Housing for the slide-in battery of a 40 g quadcopter, 200,000 a year. The owner swaps it with finger and thumb, at under 10 N, and it must stay in through 1.5 m falls.

Datum: middle of the pack's nose, on the bay's floor.

Contents: a pouch cell 15 x 30 x 7.5 with a 3 mm protection board ahead of it, and a jack 5.6 wide, 3.4 high and 6 long with a collar 7 wide and 1 thick. The jack's axis is 7.3 up. It must stand 3 out of the nose and float 0.15 sideways to find its header. A flat lid 1.1 thick is welded on top.

The bay is 10.5 high, and 18.2 wide as far as 29.5 back. From there its guides flare out to the jambs, no more than 2.7 high; above them, just ahead of the jambs, it is 24 wide at 3 up and 24.6 at 9 up. Walls beyond 4.3 either side of centre stop the nose. The mouth is 22.6 wide between jambs 1.1 thick, whose inner faces are 32.9 back. Behind them you have 30 of width, 10.5 of height, and length to 52.

The latch must flex at every swap and the rim must weld, so the case is injection moulded in ABS. The tub is 17.8 mm wide, 38.6 mm long and 9.1 mm high with 1.1 mm walls, and its nose is bevelled below to find the bay.

Two fins carry a bar behind the tub, and near its ends an ear runs forward on each side. This gives an ear 12.5 mm of length to the catch, though the tub ends only 5.7 mm behind the jambs' inner faces. Each ear is 1.2 mm thick with a 1 mm slit to move into. A pinch of about 5 N on its ribs frees the barb, at roughly 1.2 % strain. The barbs are ramped in front to snap in and square behind, and hold about 0.6 mm of jamb.

A notch in the nose passes the jack. Two L-shaped ribs trap its collar lengthwise but leave the sideways float. All of it draws straight up or down.

The part in CadQuery (millimetres):

```python
"""Battery case."""

import math
import cadquery as cq

DRAFT, LEAST_DRAFT = 1, 0.7
PLAY = 0.1  # for each moulding in a fit
MOUTH_Y = 18.5
PACK_W, PACK_H, PACK_L, PACK_WALL, PACK_Y, PACK_ROUND = 17.8, 10.2, 38.6, 1.1, -15.5, 1.5
CASE_H = PACK_H - PACK_WALL
CASE_LEAD_IN = 1
POLE_Z = 7.3
JACK_BODY = (5.6, 6, 3.4)
JACK_COLLAR = (7, 1)
JACK_FLOAT = 0.15
BAY_PLAY = 0.2
JAMB_T = 1.1
EAR_T = 1.2
EAR_SLIT = 1
EAR_H = 5.4
EAR_ROOT_Y = 45.2
EAR_CATCH = 0.7
EAR_RAMP_L = 1.9
EAR_X = PACK_W / 2 + EAR_SLIT + EAR_T
CATCH_Y = MOUTH_Y - JAMB_T - BAY_PLAY - PACK_Y
BAR_T, BAR_X, GRIP_YS, GRIP_PROUD = 1.4, EAR_X + 2.8, (36, 37.6, 39.2), 0.5
BAR_END_Y = EAR_ROOT_Y + BAR_T


def tan(degrees):
    return math.tan(math.radians(degrees))


def both_sides(half):
    return [*half, *((-x, *rest) for x, *rest in reversed(half))]


def directions(corners):
    """Each corner (x, y, radius) with the directions into and out of it."""
    for before, corner, after in zip([corners[-1], *corners], corners, [*corners[1:], corners[0]]):
        x, y, _ = corner
        yield corner, cq.Vector(x - before[0], y - before[1]).normalized(), cq.Vector(after[0] - x, after[1] - y).normalized()


def shape(corners, z):
    """A closed wire at height z through corners (x, y, radius)."""
    outline = cq.Workplane("XY", origin=(0, 0, z))
    for i, ((x, y, radius), a, b) in enumerate(directions(corners)):
        corner = cq.Vector(x, y)
        half_cos = math.sqrt((1 + a.dot(b)) / 2)
        setback = radius * math.sqrt(max(0, 1 - half_cos**2)) / half_cos
        start = corner - a * setback
        outline = outline.lineTo(start.x, start.y) if i else outline.moveTo(start.x, start.y)
        if radius:
            middle = corner + (b - a).normalized() * (radius / half_cos - radius)
            end = corner + b * setback
            outline = outline.threePointArc((middle.x, middle.y), (end.x, end.y))
    return outline.close().val()


def drawn_in(corners, by):
    """The same anticlockwise outline, moved inward all round."""
    moved = []
    for (x, y, radius), a, b in directions(corners):
        shift = cq.Vector(-a.y - b.y, a.x + b.x) * (by / (1 + a.dot(b)))
        moved.append((x + shift.x, y + shift.y, radius and radius - math.copysign(1, a.cross(b).z) * by))
    return moved


def drafted(corners, z0, z1, inset=0, draft=DRAFT):
    """An outline carried from z0 to z1, narrowing by the draft as it goes."""
    sections = [shape(drawn_in(corners, by), z) for z, by in ((z0, inset), (z1, inset + abs(z1 - z0) * tan(draft)))]
    return cq.Workplane(obj=cq.Solid.makeLoft(sections, True))


def oblong(x0, x1, y0, y1, radius=0):
    return [(x1, y0, radius), (x1, y1, radius), (x0, y1, radius), (x0, y0, radius)]


def pack_outline():
    return oblong(-PACK_W / 2, PACK_W / 2, 0, PACK_L, PACK_ROUND)


def lead_in(reach):
    """The wedge below the 45 degree slope that meets the floor at y = reach."""
    return cq.Workplane("YZ").polyline([(-1, -1), (reach + 1, -1), (-1, reach + 1)]).close().extrude(PACK_W, both=True)


def case_room():
    room = drafted(pack_outline(), CASE_H, PACK_WALL, PACK_WALL, LEAST_DRAFT)
    return room.cut(lead_in(CASE_LEAD_IN + PACK_WALL * math.sqrt(2) + 0.1))


def jack_notch():
    """The jack passes the case's nose here."""
    half = JACK_BODY[0] / 2 + JACK_FLOAT
    return drafted(oblong(-half, half, -1, PACK_WALL + 0.3), POLE_Z - JACK_BODY[2] / 2 - JACK_FLOAT, CASE_H, draft=-LEAST_DRAFT)


def ear_top():
    """Upper edge of the bar and its fins as (y, z): it falls away behind the case."""
    return [(PACK_L, CASE_H), (BAR_END_Y, EAR_H)]


def ears():
    """Two fins carry a bar, from which a ribbed, barbed ear runs forward on each side."""
    side, inner, tip = PACK_W / 2 - PLAY, EAR_X - EAR_T, CATCH_Y - EAR_RAMP_L
    ribs = [corner for y in GRIP_YS for corner in ((EAR_X, y - GRIP_PROUD, 0), (EAR_X + GRIP_PROUD + 0.15, y, 0.3), (EAR_X, y + GRIP_PROUD, 0))]
    half = [(side - BAR_T, EAR_ROOT_Y, 0.4), (side - BAR_T, PACK_L - PACK_ROUND, 0), (side, PACK_L - PACK_ROUND, 0), (side, EAR_ROOT_Y, 0.45), (inner, EAR_ROOT_Y, 0.45),
            (inner, CATCH_Y + EAR_RAMP_L, 0), (inner + 0.4, tip, 0), (EAR_X - 0.1, tip, 0), (EAR_X + EAR_CATCH + BAY_PLAY, CATCH_Y - 0.4, 0), (EAR_X + EAR_CATCH + BAY_PLAY, CATCH_Y, 0),
            (EAR_X, CATCH_Y, 0), *ribs, (EAR_X, EAR_ROOT_Y, 0.45), (BAR_X, EAR_ROOT_Y, 0.4), (BAR_X, BAR_END_Y, 0.4)]
    profile = (
        cq.Workplane("YZ")
        .polyline([(tip, CASE_H), *ear_top(), (BAR_END_Y, 0), (EAR_ROOT_Y, 0), (tip, CASE_H - EAR_H)])
        .close()
        .extrude(BAR_X, both=True)
    )
    return drafted(both_sides(half), CASE_H, 0, draft=LEAST_DRAFT).intersect(profile)


def make_battery_case():
    """Origin under the middle of its nose."""
    case = (
        drafted(pack_outline(), CASE_H, 0, draft=LEAST_DRAFT)
        .faces("<Z").edges().chamfer(0.4)
        .cut(lead_in(CASE_LEAD_IN + 0.1))
        .union(ears())
        .cut(case_room())
        .cut(jack_notch())
    )
    # Two L-shaped ribs hold the jack's collar against the nose, and let it float sideways to find the header
    near, far, back, rib = JACK_BODY[0] / 2 + JACK_FLOAT, JACK_COLLAR[0] / 2 + JACK_FLOAT, PACK_WALL + JACK_COLLAR[1] + PLAY, PACK_WALL + 0.1
    corner = [(far + rib, PACK_WALL / 2, 0), (far + rib, back + rib, 0), (near, back + rib, 0), (near, back, 0), (far, back, 0), (far, PACK_WALL / 2, 0)]
    for outline in (corner, [(-x, y, r) for x, y, r in reversed(corner)]):
        case = case.union(drafted(outline, PACK_WALL - 0.1, POLE_Z + 1, draft=LEAST_DRAFT))
    return case


result = make_battery_case()
```
